A driven foam roller is pressed against gathered stocking. This part holds one end of the roller on its carrier beam.

Datum: the roller's axis, y away from the beam, z from the stocking toward the beam's level.
- The beam's front face lies at y = -120, from z = 140 to 240. The beam is a tube, with its corners rounded to 10 mm.
- An oval flange bearing for a 30 mm shaft sits on the part, with two M14 bolts 117 mm apart along y. It carries the shaft 18 mm off the part's face.
- Roller, shaft and bearings are assembled first and must go in as one, from the stocking's side.
- At the driven end two M10 screws, at y = ±25 and z = 80, hold the gearmotor against turning; 70 N m at most.
- If a pressure regulator fails, one end is pushed with 1.9 kN along z.
- Forty a year, four to a line; one part for both ends.

The roller must go in complete, so a closed bearing hole is ruled out. The plate has a slot 34 mm wide, open toward the stocking and ending round the axis. The 30 mm shaft slides in with 2 mm to spare on each side, and the flange bearing is then bolted across.

The outline follows from that: a foot 200 mm wide for the bearing and the torque screws, and a leg 80 mm wide that rises to the beam and is welded along the 80 mm of its face that are flat.

Laser-cut 12 mm S235 is ample. In the leg, 1.9 kN at 80 mm from its middle gives 152 N m over 12.8 cm³, or 12 N/mm². The bearing carries that load 24 mm beside the plate's middle, which bends the leg the thin way too: 46 N m over 1.9 cm³, or 24 N/mm² more. Together that is 36 of the steel's 235 N/mm². The thickness serves the two M10 threads, in which the screws get more than six turns and need no nuts behind the plate. Both ends carry these threads, so one part fits everywhere. All corners but the one on the beam and the two at the slot's mouth are rounded to 10 mm.

The model, in CadQuery:

```python
"""Roller plate. Origin on the roller's axis; its leg reaches along z to the beam."""

import cadquery as cq

SIDES = (-1, 1)
CLEAR = {3: 3.4, 4: 4.5, 5: 5.5, 6: 6.6, 8: 9, 10: 11, 12: 13.5, 14: 15.5, 16: 17.5, 20: 22}
CORNER = 5
BLOCK_H = 30
GUIDE_PLATE = 10  # thickness of a plate that is screwed to the carriages of a guide rail
RAIL_BED = 3  # resin cast under a guide rail
GUIDE_H = RAIL_BED + BLOCK_H
FLANGE_BOLTS = 117
WALL_PLATE = 12
ARM_HOLES = [(80, -25), (80, 25)]
JOURNAL_SLOT = 34
ROW_Z = (1000, 1420)  # the outer faces of the lower and the upper arms
SLEEVE_FLOOR = 12
CORE_Z = sum(ROW_Z) / 2
CARRIER_WIDE, CARRIER_HIGH = 60, 100
PRESS_CYLINDER_STROKE, PRESS_CYLINDER_NECK = 180, 110
TRACK_TOP = 340
PORTAL_FOOT = TRACK_TOP + GUIDE_H + GUIDE_PLATE
LAGGING_D = 160
LAGGING_SQUEEZE = 5
GATHER_Y = 150
GATHER_Z = (ROW_Z[1] - ROW_Z[0]) / 2 + SLEEVE_FLOOR + LAGGING_D / 2 + PRESS_CYLINDER_STROKE - LAGGING_SQUEEZE  # z from the middle plane
GATHER_FACE_Z = CORE_Z - PORTAL_FOOT
GATHER_BEAM_Z = GATHER_FACE_Z - PRESS_CYLINDER_NECK - CARRIER_HIGH / 2
ROLLER_PLATE_Y = (-40, 80)
ROLLER_PLATE_Z = (-50, 100)


def drill(d, points):
    """Holes along x through the plate, at points (y, z)."""
    return cq.Workplane("YZ").pushPoints(points).circle(d / 2).extrude(WALL_PLATE, both=True)


back, (leg, front), (near, far) = CARRIER_WIDE / 2 - GATHER_Y, ROLLER_PLATE_Y, ROLLER_PLATE_Z
tip = GATHER_BEAM_Z + CARRIER_HIGH / 2 - GATHER_Z

plate = (
    cq.Workplane("YZ")
    .polyline([(back, near), (front, near), (front, far), (leg, far), (leg, tip), (back, tip)])
    .close()
    .extrude(WALL_PLATE / 2, both=True)
    .edges("|X exc (<Y and >Z)")
    .fillet(2 * CORNER)
)
journal_slot = (
    cq.Workplane("YZ")
    .center(0, near)
    .slot2D(-2 * near + JOURNAL_SLOT, JOURNAL_SLOT, 90)
    .extrude(WALL_PLATE, both=True)
)

result = (
    plate.cut(journal_slot)
    .cut(drill(CLEAR[14], [(s * FLANGE_BOLTS / 2, 0) for s in SIDES]))
    .cut(drill(10, [(v, u) for u, v in ARM_HOLES]))
)
```
